- This is the outer face of the cover over a belt drive, on the leg of a steered robot wheel.
- Datum: the wheel axle; x forward, y up.
- It rests on four M5 threaded pillars at (20, 280), (−138, 168), (−60, −40) and (68, 0), with their ends in one plane.
- Pulleys 54 mm across turn at (0, 0) and (−104, 260), ending 1 mm behind that plane. Screw heads around them reach x = −143.
- The leg behind it has a round lower end of radius 92 about the axle, a band 184 wide leaning 20° toward −x, and an upright part from x = −178 to 42, up to y = 321.
- A side wall 24 mm deep will be joined along its edge.
- The leg turns about a vertical axis at x = 0, 141 mm behind the pillar plane. Other equipment stands 219 mm from that axis.
- Mud, rain and brushing leaves; no drive load.
- 12 a year.

A flat face on four pillars needs no folds, so I laser-cut it from 2 mm 5052-H32, which also welds well to the side wall.

The outline follows the leg, with one exception. At the leg's rear edge, x = −178, the outer corner would swing at √(178² + 143²) = 228 mm and hit the equipment at 219. I bring the edge in to x = −162, which swings at 216 mm. Inside the 2 mm side wall, 17 mm still remain to the nearest screw heads.

The lower end keeps the radius of 92 about the axle, which leaves 24 mm of sheet beyond the pillar at x = 68. Four 5.5 mm holes give the M5 screws a little play to take up welding error.

The pulleys run only 1 mm behind the sheet. A dent there would rub, so a damaged cover has to be straightened or replaced.

CAD program (FreeCAD, mm):

```python
"""Belt cover."""

import math
import FreeCAD as App
import Part
from FreeCAD import Vector

TYRE_D = 400
AXLE_Z = TYRE_D / 2
SHEET = 2  # the sheet's thickness
LEG_TOP_Z, LEG_R, LEG_LEAN, LEG_KNEE_R = 521, 92, 20, 20
LEG_FRONT = 42
COVER_BACK = -162  # the cover ends short of the leg's rear edge, so that it swings past the equipment beside it
LEG_H = LEG_TOP_Z - AXLE_Z
PILLARS = [(20, 280), (-138, 168), (-60, -40), (68, 0)]
CLEAR = {3: 3.4, 4: 4.5, 5: 5.5, 6: 6.6, 8: 9, 10: 11}


def polar(r, angle):
    return Vector(r * math.cos(math.radians(angle)), r * math.sin(math.radians(angle)), 0)


def drill(shape, points, d, depth):
    holes = [Part.makeCylinder(d / 2, depth, Vector(x, y, 0)) for x, y in points]
    return shape.cut(holes)


def leg_outline(top, back):
    """The leg as seen from the side, about the axle."""
    r, lean = LEG_R, math.radians(LEG_LEAN)
    front = LEG_FRONT

    def knee(x, side):
        """The upper end, middle and lower end of a knee's arc."""
        at = Vector(x, (side * r - x * math.cos(lean)) / math.sin(lean), 0)
        reach = LEG_KNEE_R * math.tan(lean / 2)
        middle = at + polar(LEG_KNEE_R / math.cos(lean / 2) - LEG_KNEE_R, LEG_LEAN / 2)
        return at + Vector(0, reach, 0), middle, at + polar(reach, LEG_LEAN - 90)

    back_top, front_top = Vector(back, top, 0), Vector(front, top, 0)
    back_upper, back_middle, back_lower = knee(back, -1)
    front_upper, front_middle, front_lower = knee(front, 1)
    heel = [polar(r, LEG_LEAN + a) for a in (180, 270, 360)]
    edges = [
        Part.LineSegment(back_top, back_upper),
        Part.Arc(back_upper, back_middle, back_lower),
        Part.LineSegment(back_lower, heel[0]),
        Part.Arc(*heel),
        Part.LineSegment(heel[2], front_lower),
        Part.Arc(front_lower, front_middle, front_upper),
        Part.LineSegment(front_upper, front_top),
        Part.LineSegment(front_top, back_top),
    ]
    return Part.Face(Part.Wire([e.toShape() for e in edges]))


cover = leg_outline(LEG_H, COVER_BACK).extrude(Vector(0, 0, SHEET))
cover = drill(cover, PILLARS, CLEAR[5], SHEET)

result = cover
Part.show(result)
```
